- Carries the rocker with two load rollers at the end of a pallet stacker's support leg.
- All distances are from the leg's middle. Two bars, each from 46 to 61 mm, have reamed 20 mm bores. The rocker turns on the pin in two lined 20 mm bushes, each from 34 to 45.5 mm.
- The rocker swings ±6°. The wheel load, 7.0 kN, pushes the pin upward, and the rollers also drag it sideways.
- The outer bar has an M6 hole from above, 53.5 mm from the middle, for a screw with a 4 mm dog point that keeps the pin in. The screw is run down on the pin and backed off half a turn, 0.5 mm.
- Neither end may stand out of the bars.
- It is pushed in from the side, past the bushes' lining, and must come out again for service.
- 400 a year.

Each end carries 3.5 kN at about 14 mm from bush to bar. That is 48 N m, or 62 MPa in a 20 mm pin, so strength is easy and wear and retention decide the shape.

The pin is turned from 42CrMo4 bar, 120 mm long, and ground to 19.94 mm so that it slides in by hand. A groove 14 mm in diameter and 4.5 wide lies under the M6 hole. The dog point stands in it and stops the pin from walking out, while the bore takes the wheel load. Even if only the bore beyond the groove did so, the 14 mm core would see 3.5 kN x 6.6 mm / 269 mm³ = 86 MPa. A screw pressed on a plain pin would sit on the very side that the load pushes against.

Both ends are grooved, so the pin fits either way round. Chamfers of 0.5 mm on the grooves and 1 mm on the ends spare the bushes' lining.

The dog point leaves the pin 0.25 mm of play each way in the groove, so with 122 mm, the width over the bars, an end could stand out of its bar by that much. At 120 mm each end lies 1 mm inside its bar, and still 0.75 mm when the play is used up.

The part in CadQuery (millimetres):

```python
"""Pivot pin."""

import cadquery as cq

LEG_HALF = 61
BAR_T = 15
PIVOT_D = 20
PIVOT_PLAY = 0.06
PIVOT_SUNK = 1  # each end lies so far inside its bar, more than the dog point's play in the groove
PIVOT_GROOVE_AT, PIVOT_GROOVE_D, PIVOT_GROOVE_W = LEG_HALF - BAR_T / 2, 14, 4.5  # a set screw's dog point stands in it and keeps the pin in


def make_pivot_pin():
    """Both ends are grooved, so it goes in either way round; the grooves' chamfers spare the bushes' lining."""
    d, end, outer, inner = PIVOT_D - PIVOT_PLAY, LEG_HALF - PIVOT_SUNK, PIVOT_GROOVE_AT + PIVOT_GROOVE_W / 2, PIVOT_GROOVE_AT - PIVOT_GROOVE_W / 2
    r, groove_r = d / 2, PIVOT_GROOVE_D / 2
    half = [
        (0, end),
        (r - 1, end),
        (r, end - 1),
        (r, outer + 0.5),
        (r - 0.5, outer),
        (groove_r, outer),
        (groove_r, inner),
        (r - 0.5, inner),
        (r, inner - 0.5),
    ]
    return (
        cq.Workplane("XZ")
        .polyline(half + [(x, -z) for x, z in half[::-1]])
        .close()
        .revolve(360, (0, 0), (0, 1))
    )


result = make_pivot_pin()
```
